Three places in a servo's reduction train use this same wheel, so we need 12,000 a year.

It is pressed onto the hub of a pinion: nine teeth, module 0.3, 25 degree pressure angle, shift +0.3, thinned by 0.01 and turned down to 2.71 mm. The hub's length will follow your face width. A second pinion with the same teeth, 3.4 mm outside, drives the wheel at 4.5 mm centres. The reduction is 7:3 and the backlash 0.035 mm.

Counting from the wheel's lower face, a neighbouring wheel ends at -0.15 mm and another starts at 0.45 mm. A shaft's surface stands 3.45 mm from the axis.

The worst place carries 0.031 N m at a stall; the quickest turns at 7,800 rpm. It runs greased. Our hard cases are 0.1 mm deep.

A 7:3 reduction from nine teeth asks for 21. The pinion's +0.3 shift at standard centres asks for -0.3 here. The outside comes to 6.7 mm, which passes the shaft by 0.1 mm.

A face of 0.3 mm leaves 0.15 mm to the wheels above and below. The load on it is 31/3.15 = 10 N. A 0.1 mm case from each side would leave only 0.1 mm of core, so I choose 42CrMo4, hardened right through.

The wheel is turned, hobbed and broached. Its hole copies the pinion's teeth, cut off at 2.70 mm. That is 0.01 mm tight on the diameter, and 0.006 mm tight on the flanks so that the thin wheel cannot rock. The teeth carry the torque, and the press only has to hold the wheel in place. Thinning the outer teeth by 0.025 mm makes up the backlash.

The part in FreeCAD (millimetres):

```python
"""Fine wheel."""

import FreeCAD as App
import Part
from FreeCAD import Vector
from math import acos, cos, pi, radians, sin, tan


class Gear:
    def __init__(self, teeth, shift, outside, backlash):
        self.teeth = teeth
        self.shift = shift
        self.outside = outside
        self.backlash = backlash


MODULE, PRESSURE_ANGLE, DEDENDUM, SHIFT = 0.3, 25, 1.25, 0.3
# the quick stages get the most backlash, since little of it reaches the output
PINION = Gear(9, SHIFT, 3.4, 0.01)
FINE_WHEEL = Gear(21, -SHIFT, 6.7, 0.025)
FINE_FACE = 0.3
FLANK_PRESS = 0.006


def pitch_d(gear):
    return MODULE * gear.teeth


def polar(radius, angle):
    return Vector(radius * cos(angle), radius * sin(angle), 0)


def toothed(gear, driven=False):
    """Involute outline with rounded roots. A pinion has a tooth on +X, a driven wheel a gap on -X."""
    alpha, pitch = radians(PRESSURE_ANGLE), 2 * pi / gear.teeth
    base, tip = pitch_d(gear) / 2 * cos(alpha), gear.outside / 2
    root = MODULE * (gear.teeth / 2 - DEDENDUM + gear.shift)
    half = (pi / 2 + 2 * gear.shift * tan(alpha) - gear.backlash / MODULE) / gear.teeth + tan(alpha) - alpha
    radii = [base + (tip - base) * (k / 4) ** 2 for k in range(5)]
    flank = [(r, half - tan(acos(base / r)) + acos(base / r)) for r in radii]
    foot, land = flank[0][1], flank[-1][1]
    first = pi + pitch / 2 if driven else 0
    edges = []
    for a in (first + k * pitch for k in range(gear.teeth)):
        for side in (-1, 1):
            curve = Part.BSplineCurve()
            curve.interpolate([polar(r, a + side * t) for r, t in flank])
            edges.append(curve.toShape())
        edges.append(Part.Arc(polar(tip, a - land), polar(tip, a), polar(tip, a + land)).toShape())
        edges.append(Part.Arc(polar(base, a + foot), polar(root, a + pitch / 2), polar(base, a + pitch - foot)).toShape())
    return Part.Face(Part.Wire(Part.sortEdges(edges)[0]))


def hub_hole(pinion, length):
    """A pinion's teeth, cut down to their pitch circle; it is tight on their flanks too, so that the wheel cannot rock."""
    tight = Gear(pinion.teeth, pinion.shift, pinion.outside, pinion.backlash + FLANK_PRESS)
    teeth = toothed(tight).extrude(Vector(0, 0, length))
    # half a turn puts the cylinder's seam in a gap between teeth
    core = Part.makeCylinder(pitch_d(pinion) / 2, length).rotated(Vector(0, 0, 0), Vector(0, 0, 1), 180)
    return teeth.common(core).removeSplitter()


wheel = toothed(FINE_WHEEL, driven=True).extrude(Vector(0, 0, FINE_FACE))
wheel = wheel.cut(hub_hole(PINION, FINE_FACE)).removeSplitter()

result = wheel
Part.show(result)
```
